Wiring rises from a drone's hollow arm into a controller housing through a round hole in the housing's floor. Water that gets into the arm must not follow it.

- Hole: 19 mm in diameter, through a plastic floor 3 mm thick, with about 1 degree of draft, wider at the top.
- From the hole's centre, x along the arm: two supply leads of 6 mm at (2.6, 4.6) and (2.6, -4.6), and one signal lead of 4 mm at (-5, -3).
- The seal goes in from above, before the leads are drawn up through it with their plugs on. It must stay put while they are pulled, and come out for repair.
- Outdoor use with vibration; IP65 for the housing.
- Two per drone, or 10,000 a year.

With three leads in a 19 mm hole there is no space for individual grommets, so one disc seals hole and leads together. EPDM sheet suits the weather and stretches as each lead is drawn in.

The disc is 19.5 mm across, half a millimetre over the hole. Once the leads are in, it is held by that squeeze alone and can be pushed out again. The squeeze can't be relied on while the leads are pulled: the rim is squeezed by only 2.6%, while the signal lead's hole stretches by 14% over the lead and further over its plug, and the pull is upward, the way the disc came in. So the fitter holds a flat steel plate down over the disc until all three leads are in place. The plate is 30 mm across and rests on 5.5 mm of floor all round, since no ledge below would stop the disc if it were pushed down. It has a hole over each lead that just clears the plug, so it lifts off over the plugs before they are connected. The disc's 3 mm thickness matches the floor, so the whole edge grips. The lead holes are also 0.5 mm undersize: two of 5.5 mm and one of 3.5 mm.

The thinnest place is 1.7 mm, between a supply hole and the rim. The floor's plastic backs it there once the disc is in. Between holes at least 3.2 mm remains. A plain flat disc comes off a steel-rule die, where a moulded grommet with a groove would need its own tool.

CAD program (FreeCAD, mm):

```python
"""Front inlet seal. The origin is the controller's middle, so the hole's centre lies at x = -21.6; z = 0 is the seal's underside."""

import FreeCAD as App
import Part
from FreeCAD import Vector

BOTH = (-1, 1)
SEAL_T = 3
SEAL_GRIP = 0.5
ESC_INLET = -21.6
ESC_FEEDS = [(-19, s * 4.6) for s in BOTH]
ESC_LEADS = {"plus": ESC_FEEDS[1], "minus": ESC_FEEDS[0], "CAN": (ESC_INLET - 5, -3), "disc": (ESC_INLET - 5, 3)}  # where they rise from the arm; "disc" is a lead of the rear arms only, and has no hole in this seal


def disc(d, place):
    return Part.makeCylinder(d / 2, SEAL_T, Vector(*place, 0))


def cable_seal(seal, *cables):
    """A rubber wall that grips (diameter, place) cables, and stretches over their plugs"""
    for d, place in cables:
        seal = seal.cut(disc(d - SEAL_GRIP, place))
    return seal


def inlet_seal(*signals):
    return cable_seal(disc(19 + SEAL_GRIP, (ESC_INLET, 0)), (6, ESC_LEADS["plus"]), (6, ESC_LEADS["minus"]), *[(4, ESC_LEADS[lead]) for lead in signals])


result = inlet_seal('CAN')  # a plate holds it down while the leads are drawn in
Part.show(result)
```
